Sliding doors of tinted plastic close the serving hatch of a drinks kiosk. Each runs up and down between two guides, with no grease allowed near the cups.

- Datum: x from the door's middle, y inward from the face of the hatch frame, z from the guide's middle height.
- Door: 5 thick, its middle plane at y 7, its edges at x ±94.6, 278 high. Its lower edge moves between z −240.5 and −52.5.
- The clear opening reaches x ±85.
- A bracket's face lies at y 18.5. M4 screws pass through at x ±101, z ±70 and ±207.5.
- A hand may push the door inward with 100 N.
- Splashes of coffee and milk; wiped with detergent.
- Four guides per kiosk, 480 a year.

Dry sliding, splashes and detergent point to acetal, which needs no grease and hardly takes up water. The guide is a milled bar, 25 × 18.5 mm and 475 mm long, which fills the space between frame and bracket.

Its groove is 5.5 mm wide for the 5 mm door and 8 mm deep. The door's edge sits 7.6 mm inside, with 0.4 mm left at the bottom for warmth and tolerance. A push inward lands on the thicker wall, 8.75 mm. A hand at the opening's edge puts nearly all its 100 N on one guide. Even if 100 N bore on only 20 mm of the guide's length, the stress would be 100 × 8 / (20 × 8.75² / 6) = 3.1 N/mm², and acetal bears about 60.

The screws pass 3.75 mm beyond the groove, so they never touch the door. Groove and holes are symmetrical about the middle height, and the same bar turned over fits the other side.

CAD program (FreeCAD, mm):

```python
"""Door guide."""

import FreeCAD as App
import Part
from FreeCAD import Vector

SHEET = 1.5
TUBE = 40
POST = 440  # middle of the posts from the middle of the kiosk
FRAME_OUT = POST + TUBE / 2
FRAME_BACK = -480
GUIDE_IN, GUIDE_W, GUIDE_LOW, GUIDE_TOP, GROOVE_DEEP = 87, 25, 705, 1180, 8
GUIDE_SCREW_X = 101
GUIDE_HOLES = (-207.5, -70, 70, 207.5)  # from its middle
BRACKET_Y = -FRAME_OUT - SHEET
SLIDER_T = 5
SLIDER_Y = -473
THREAD = {1.6: (0.35, 1.8, 3.2, 1.3), 2: (0.4, 2.2, 4, 1.6), 2.5: (0.45, 2.9, 5, 2), 3: (0.5, 3.4, 5.5, 2.4), 4: (0.7, 4.5, 7, 3.2),
          5: (0.8, 5.5, 8, 4.7), 6: (1, 6.6, 10, 5.2), 8: (1.25, 9, 13, 6.8), 12: (1.75, 13.5, 18, 10.8)}
CLEAR = {m: row[1] for m, row in THREAD.items()}


def make_guide():
    """The right one, about its middle height; turned over it is the left one. y is measured from the kiosk's middle, and the hatch frame's face lies at y = -480."""
    height = GUIDE_TOP - GUIDE_LOW
    guide = Part.makeBox(GUIDE_W, BRACKET_Y - FRAME_BACK, height, Vector(GUIDE_IN, FRAME_BACK, -height / 2))
    groove_w = SLIDER_T + 0.5
    groove = Part.makeBox(GUIDE_IN + GROOVE_DEEP, groove_w, height + 2, Vector(0, SLIDER_Y - groove_w / 2, -height / 2 - 1))
    holes = [Part.makeCylinder(CLEAR[4] / 2, 40, Vector(GUIDE_SCREW_X, SLIDER_Y - 20, z), Vector(0, 1, 0))
             for z in GUIDE_HOLES]
    return guide.cut([groove] + holes)


result = make_guide()
Part.show(result)
```
